Cover over the ring magnet in a small pneumatic piston, clamped between piston and rod. Datum: floor of the piston's cup, z towards the rod.
- Magnet: 18 mm bore, 26 mm outside, from z 0 to 4.0. It is brittle and must carry no clamping force.
- Piston rim: top at z 4.1, 30.6 mm in diameter, in a 32 mm cylinder that the disc must not touch.
- Rod: 6.97 mm spigot through the disc, shoulder at z 5.8, 9.17 mm in diameter.
- An O-ring lies round the spigot just below z 0, in a recess 9.3 mm wide, and has to be kept in.
- Force: 643 N from piston to rod at 8 bar, besides the clamping of an M4 screw.
- 1,500 a year.

The force must go round the magnet, so the disc has a hub that passes through it. The hub is 17.8 mm in diameter, 0.1 mm clear of the magnet all round, and stands on the cup's floor. It also closes the O-ring's recess. With about 160 mm² bearing on the floor, 643 N comes to 4 MPa. The rod's shoulder is the tighter face: between its 9.17 mm and the 7.3 mm mouth of the bore only 24 mm² bear, and 643 N comes to 27 MPa. With the M4 screw tightened to 4 kN it is about 190 MPa, against a yield strength of at least 240 MPa for 6061-T6, so the screw should not be pulled tighter than that.

Above the hub a rim 1.5 mm thick covers the magnet. Its underside is at z 4.3, which leaves 0.2 mm to the piston and 0.3 mm to the magnet. Only the hub bears, whatever the small errors in height. The rim's 30.6 mm matches the piston's and stays 0.7 mm off the cylinder.

A 7 mm reamed bore centres the disc on the spigot. It is a plain turned piece: 6061-T6 bar, parted off, faced to length and anodised.

The model, in FreeCAD:

```python
"""Piston disc. Here z 0 is the underside of the rim, 4.3 above the floor of the piston's cup."""

import FreeCAD as App
import Part
from FreeCAD import Vector

EDGE = 0.3  # broken edges and lead-ins
MOUTH = 0.15  # chamfer at the bore's mouth, on the rod's side
SPIGOT_D = 7
RIM_D = 30.6
DISC_D, DISC_T, DISC_HUB_D, DISC_HUB_L = RIM_D, 1.5, 17.8, 4.3  # only the hub bears: the rim clears piston and magnet


def section(outline):
    """The half section of a round piece, from (diameter, z) corners."""
    points = [Vector(d / 2, 0, z) for d, z in outline]
    return Part.Face(Part.makePolygon(points + points[:1]))


disc = section([
    (SPIGOT_D, -DISC_HUB_L), (DISC_HUB_D - 2 * EDGE, -DISC_HUB_L), (DISC_HUB_D, EDGE - DISC_HUB_L), (DISC_HUB_D, 0),
    (DISC_D, 0), (DISC_D, DISC_T - EDGE), (DISC_D - 2 * EDGE, DISC_T),
    (SPIGOT_D + 2 * MOUTH, DISC_T), (SPIGOT_D, DISC_T - MOUTH)]).revolve(Vector(0, 0, 0), Vector(0, 0, 1), 360)

result = disc
Part.show(result)
```
